- Two of these hold down the battery pack of an indoor robot; the pack is lifted out for service.
- Datum: the upper face of the cradle, a 1.9 mm sheet that lies on the floor plate and has clearance holes over its threads, under the pack's middle; x along the pack, y across, z up.
- Pack: 236 × 80 × 64, 2.3 kg. It stands on a foam pad 3 mm thick, which should be pressed down by 1 mm.
- Threads: M4 in the floor at y = ±52, one pair at x = 90 and one at x = -90.
- A plug leaves the pack's front face between x = 41 and 59.
- The deck's underside is at z = 74.
- A hard stop pushes the pack sideways with about 23 N.
- 200 a year.

The pack has to be pressed onto its foam by a set amount, so the holder should be rigid and have a fixed height. A web strap would depend on how hard someone pulls it.

It is a strip of 5052-H32 sheet, 1.9 mm thick and 25 mm wide, laser cut and bent four times into a hat. Inside, it is 66 mm high: the 64 mm pack plus 2 mm of pressed foam. Screwing the feet down gives the right squeeze without measuring.

The legs stand 81.6 mm apart, which leaves 0.8 mm on each side of the pack. That lets the strap drop over it and still stops it from sliding. The feet reach out to y = ±58, with a Ø4.5 hole at ±52 for each M4 screw, so the key comes straight down beside the pack.

The inside bend radius equals the sheet's thickness. The top ends at z = 68, 6 mm under the deck.

CAD program (build123d, mm):

```python
"""Battery strap. x = 0 is the strap's own middle, which stands at x = 90 or -90 from the pack's; z = 0 is the underside of its feet."""

import math
from build123d import *

HEIGHT = 158
DECK_T = 3.04  # the deck's sheet
UNDER = HEIGHT - DECK_T
SHEET_T = 1.9
BEAM_H = 76
FLOOR = UNDER - BEAM_H
BATTERY = (236, 80, 64)
PAD_T = 3
PAD_SQUEEZE = 1
CRADLE_W = 116
STRAP_W = 25
STRAP_SCREWS = (180, 104)
BATTERY_PLAY = 1.6
BATTERY_Z = FLOOR + SHEET_T + PAD_T - PAD_SQUEEZE
CLEAR = {3: 3.4, 4: 4.5, 5: 5.5, 6: 6.6}
DOWN = (Align.CENTER, Align.CENTER, Align.MAX)
SIDES = (1, -1)


def hole(d, depth):
    Cylinder(d / 2, depth, align=DOWN, mode=Mode.SUBTRACT)


STRAP_HALF = (BATTERY[1] + BATTERY_PLAY + SHEET_T) / 2
STRAP_H = BATTERY_Z + BATTERY[2] - FLOOR - SHEET_T  # inside

inner, outer = STRAP_HALF - SHEET_T / 2, STRAP_HALF + SHEET_T / 2
half = [(inner, STRAP_H), (inner, 0), (CRADLE_W / 2, 0), (CRADLE_W / 2, SHEET_T), (outer, SHEET_T), (outer, STRAP_H + SHEET_T)]
with BuildPart() as strap:
    with BuildSketch(Plane.YZ) as section:
        Polygon(*half, *[(-y, z) for y, z in half[::-1]], align=None)
        for corner, r in ((half[0], SHEET_T), (half[4], SHEET_T), (half[1], 2 * SHEET_T), (half[5], 2 * SHEET_T)):
            fillet(section.vertices().filter_by(lambda v: math.dist((abs(v.X), v.Y), corner) < 0.01), r)
    extrude(amount=STRAP_W / 2, both=True)
    with Locations(*[(0, s * STRAP_SCREWS[1] / 2, SHEET_T) for s in SIDES]):
        hole(CLEAR[4], SHEET_T)

result = strap.part
```
